This pawl holds a spring-driven hose drum and lets go again without a lever. It swings on a fixed 10 mm pivot, 63 mm from the drum axis, in a slot 6.5 mm wide.

Opposite it turns a 6 mm thick ratchet with two arcs of four saw teeth. Tooth tips are at radius 47 and roots at 43; between the arcs the radius is 30. On an arc the pawl must lean either way and, when the drum turns back after pull-out, prop it. In a gap it must swing through freely.

A pull spring with 1 mm wire hooks brings it back to point at the axis. The spring's fixed end is 55 mm from the pivot, 60° off the line that runs outward from the axis, and the spring is 37 mm long at rest. The drum pulls back with up to 14.5 N·m. Greased, outdoors, 3,000 a year.

The length decides everything. The pawl must be longer than 63 − 43 = 20 mm to jam against a tooth, and shorter than 63 − 30 = 33 mm to pass the gap. At 31 mm it clears the gap by 2 mm and props the drum at a steep lean.

The body tapers from 13 mm at the pivot to a nose of 1.5 mm radius that fits a tooth space. Leaning about 43°, it carries 14.5/(0.063 × sin 43°) = 340 N. Over 3 × 6 mm that is only 19 MPa, so wear governs. I use 6 mm C45, laser cut, hardened to 45 HRC and coated with zinc flake.

The spring's eye sits 18 mm from the pivot, on the line to the spring's fixed end. The spring is then shortest when the pawl points at the axis, and a lean to either side stretches it, so one spring centres it both ways. The pivot hole has 0.35 mm of play for grease.

The model, in OpenSCAD:

```openscad
// Pawl. It points along -X and turns in grease; its spring pulls in its own plane.

$fn = 96;

LATCH_T = 6;
LASER_PLAY = 0.35;
PAWL_L = 31;
PAWL_W = 13;
PAWL_HUB_R = 12;
PAWL_NOSE_R = 1.5;
PIVOT_D = 10;
PAWL_EYE = 18;
EYE_AT = 60;
EYE_D = 4;
EYE_W = 9;
FILLET_R = 3;

function polar(r, degrees) = [r * cos(degrees), r * sin(degrees)];

nose = PAWL_NOSE_R - PAWL_L;
eye = polar(PAWL_EYE, EYE_AT);

module arm() {
    polygon([
        [nose, PAWL_NOSE_R],
        [nose, -PAWL_NOSE_R],
        [0, -PAWL_W / 2],
        [0, PAWL_W / 2]
    ]);
}

module eye_arm() {
    hull() {
        circle(d = EYE_W);
        translate(eye) circle(d = EYE_W);
    }
}

module holes() {
    circle(d = PIVOT_D + LASER_PLAY);
    translate(eye) circle(d = EYE_D);
}

module pawl() {
    linear_extrude(LATCH_T)
        difference() {
            union() {
                // Fillets where the arms meet the hub
                offset(r = -FILLET_R) offset(delta = FILLET_R) {
                    circle(r = PAWL_HUB_R);
                    arm();
                    eye_arm();
                }
                // The round nose stays outside the fillets
                translate([nose, 0]) circle(r = PAWL_NOSE_R);
            }
            holes();
        }
}

pawl();
```
